A solenoid in a circuit breaker pulls a plunger down to strike a release lever. This part leads the magnetic flux round the outside of the winding. Datum: the coil's axis and the upper face of its steel base.

- Base: 39.4 × 23, flat; the part stands on it at both sides.
- A steel pole ring, 22 across, lies round the axis, its top 50 above the base. The part must rest on it.
- A brass guide tube, 15.03 outside, is pressed into the part on the axis.
- The winding's insulating sleeve is 33.3 across.
- The plastic case is 39.1 wide inside at its top, with locating ribs 22.8 apart in the other direction. Its ceiling is 52 above the base.
- Plunger: 13.8 diameter; 35 N needed at full gap.
- Energised for seconds only.
- Two in each breaker, 6,000 a year.

Flux needs soft iron and a closed path, so the yoke is a U of low-carbon DC01 sheet over the winding, its two legs standing on the base.

Pulling 35 N on a 13.8 plunger takes about 0.77 T, or 0.115 mWb. Two legs of 2 × 22 offer 88 mm², which puts them at 1.3 T before leakage, still below saturation. The legs are 34 apart inside and 38 outside, between the 33.3 sleeve and the 39.1 case. The 22 width fits between the ribs.

The hole of 15 takes much of the web's width, but the flux doesn't have to squeeze past it: the pole ring below collects it and hands it over at the ring's rim.

At 6,000 a year the blank is punched. The legs are longer than the web, so a straight punch would foul the second one, and the U is formed over a mandrel. The hole is then reamed for the tube's press fit, and the yoke is blackened.

The model, in build123d:

```python
"""Coil yoke. z = 0 is the underside of the 2 thick base, 2 below the datum."""

import math
from build123d import *

CUT = Mode.SUBTRACT
SIDES = (-1, 1)


def polar(r, angle, centre=(0, 0)):
    return centre[0] + r * math.cos(math.radians(angle)), centre[1] + r * math.sin(math.radians(angle))


def heading(a, b):
    return math.degrees(math.atan2(b[1] - a[1], b[0] - a[0]))


def wide(size, middle=0):
    return middle - size / 2, middle + size / 2


COIL_SIZE = (44, 42, 56)
YOKE_W = 22


def closed(arcs):
    """A face from corners given as (start, middle, end) of an arc, or one point, joined by lines."""
    edges = []
    for arc, following in zip(arcs, arcs[1:] + arcs[:1]):
        if len(arc) == 3:
            edges.append(Edge.make_three_point_arc(*arc))
        if math.dist(arc[-1], following[0]) > 1e-6:
            edges.append(Edge.make_line(arc[-1], following[0]))
    face = Face(Wire(edges))
    return face if face.normal_at().Z > 0 else closed([arc[::-1] for arc in arcs[::-1]])


def rounded(*corners):
    """A polygon of (u, v) or (u, v, radius) corners."""
    arcs = []
    for k, corner in enumerate(corners):
        point, r = corner[:2], sum(corner[2:])
        come, go = heading(corners[k - 1], point), heading(point, corners[(k + 1) % len(corners)])
        bend = (go - come + 180) % 360 - 180
        start = polar(-r * math.tan(math.radians(abs(bend) / 2)), come, point)
        inward = come + math.copysign(90, bend)
        arcs.append([polar(-r, inward + bend * f, polar(r, inward, start)) for f in (0, 0.5, 1)] if r else [point])
    return closed(arcs)


def folded(t, r, *points):
    """The section of a sheet t thick whose middle runs through the points, with bends of inside radius r."""
    ways = [heading(a, b) for a, b in zip(points, points[1:])]
    faces = []
    for hand in SIDES:
        line = []
        for point, come, go in zip(points, ways[:1] + ways, ways + ways[-1:]):
            bend = (go - come + 180) % 360 - 180
            line.append((*polar(hand * t / 2 / math.cos(math.radians(bend / 2)), come + bend / 2 + 90, point), (r + t * (hand * bend < 0)) * bool(bend)))
        faces.append(line)
    return rounded(*faces[0], *faces[1][::-1])


def prism(axis, faces, start, end, draft=0, mode=Mode.ADD):
    """Extrudes sections along x (drawn in y, z), y (x, z) or z (x, y); with draft they narrow toward the end."""
    plane = {"x": Plane.YZ.offset(start), "y": Plane.XZ.offset(-start), "z": Plane.XY.offset(start)}[axis]
    length = (start - end) if axis == "y" else (end - start)
    solids = []
    for face in faces if isinstance(faces, list) else [faces]:
        solid = Solid.extrude_taper(face, (0, 0, abs(length)), draft) if draft else Solid.extrude(face, (0, 0, abs(length)))
        solids.append((solid if length > 0 else solid.mirror(Plane.XY)).moved(plane.location))
    add(solids, mode=mode)


def discs(d, *centres):
    return [Face(Wire.make_circle(d / 2, Plane((*centre, 0)))) for centre in centres]


with BuildPart() as yoke:
    prism("y", folded(2, 1, (-18, 2), (-18, COIL_SIZE[2] - 3), (18, COIL_SIZE[2] - 3), (18, 2)), *wide(YOKE_W))
    prism("z", discs(15, (0, 0)), 40, COIL_SIZE[2], mode=CUT)

result = yoke.part
```
